An overload release in each breaker pole works by a bimetal strip that carries no current. This part carries the pole's 250 A beside the strip and warms it, giving off about 8 W.

Datum: upper end face of the copper load strap, at its front edge.

- Load strap: the end face is 18 mm wide and runs 4 mm back.
- Bimetal: L-shaped, 18 mm wide. Its foot stands on the datum's vertical plane, up to 30.5 mm high. The underside of its free leg lies 7.5 mm up and reaches 50 mm forward; it curls upward when hot.
- Rivets, 3 mm: one 15.5 mm up on the centreline, one 25.5 mm up and 4.6 mm to the left. They also hold a steel yoke and a bracket behind, 20.6 mm wide inside.
- Braid: 14 mm wide, joins from behind at 31.5 to 38 mm up.

It may reach 125 °C and must survive 20 kA faults. 90,000 a year, three per breaker.

To give 8 W at 250 A the part needs about 130 µΩ (8 / 250²). In copper of this section that would take over 300 mm of bar. Brass has more than three times the resistance, so about 95 mm of 18 × 2.5 mm bar does it.

That length will not fit between strap and braid in a straight line. The bar therefore runs forward from the load strap, turns back in a hairpin and then rises behind the bimetal's foot. The hairpin's upper leg lies directly under the bimetal's free leg for about 24 mm, and the rising part heats the foot, so the strip is warmed along both arms.

The bar is as wide as the bimetal and leaves 1.3 mm to the yoke on each side. The bends have a 1.25 mm inner radius, half the thickness, which soft brass takes; this sets the hairpin's gap at 2.5 mm. Two 3.2 mm holes for the rivets are drilled after bending, clear of the bends.

CAD program (OpenSCAD, mm):

```openscad
// Heater. A brass hairpin of 130 micro-ohm, 8 W at 250 A, that lies under the bimetal's free leg and behind its foot.
// x runs back, y up and z to the right, seen from the front; the brief's datum lies at x = PAD, y = HEATER_Z, z = 0.

$fn = 96;

STRAP_T = 4;
PAD = 57;
PAD_BACK = PAD + STRAP_T;
HEATER_W = 18;
HEATER_T = 2.5;
HEATER_Z = 26.5;
HEATER_TOP = 29.5;
HEATER_END = 64.5;
BIMETAL_Z = HEATER_Z + 3 * HEATER_T;
MAGNET_Z = 42;
BRACKET_Z = 52;
RIVETS = [[MAGNET_Z, 0], [BRACKET_Z, -4.6]];

BEND_IN = HEATER_T / 2;         // inner bend radius
BEND_OUT = BEND_IN + HEATER_T;
HAIRPIN = [HEATER_TOP + HEATER_T, (HEATER_Z + BIMETAL_Z) / 2];  // centre of the U-bend
CORNER = [PAD - BEND_IN, BIMETAL_Z + BEND_IN];                  // centre of the bend into the upright leg

// Points of an arc from angle a to angle b.
function arc(centre, r, a, b) =
    let (n = ceil($fn * abs(b - a) / 360))
    [for (i = [0 : n]) let (t = a + (b - a) * i / n) centre + r * [cos(t), sin(t)]];

// The section of the bent strip.
module strip() {
    polygon(concat(
        [[PAD_BACK, HEATER_Z]],
        arc(HAIRPIN, BEND_OUT, 270, 90),
        arc(CORNER, BEND_IN, 270, 360),
        [[PAD, HEATER_END], [PAD + HEATER_T, HEATER_END]],
        arc(CORNER, BEND_OUT, 360, 270),
        arc(HAIRPIN, BEND_IN, 90, 270),
        [[PAD_BACK, HEATER_Z + HEATER_T]]
    ));
}

module drill_x(x, places, diameter, depth = 20) {
    for (p = places)
        translate([x, p[0], p[1]])
            rotate([0, 90, 0])
                cylinder(d = diameter, h = depth, center = true);
}

module heater() {
    difference() {
        linear_extrude(height = HEATER_W, center = true)
            strip();
        drill_x(PAD, RIVETS, 3.2);
    }
}

heater();
```
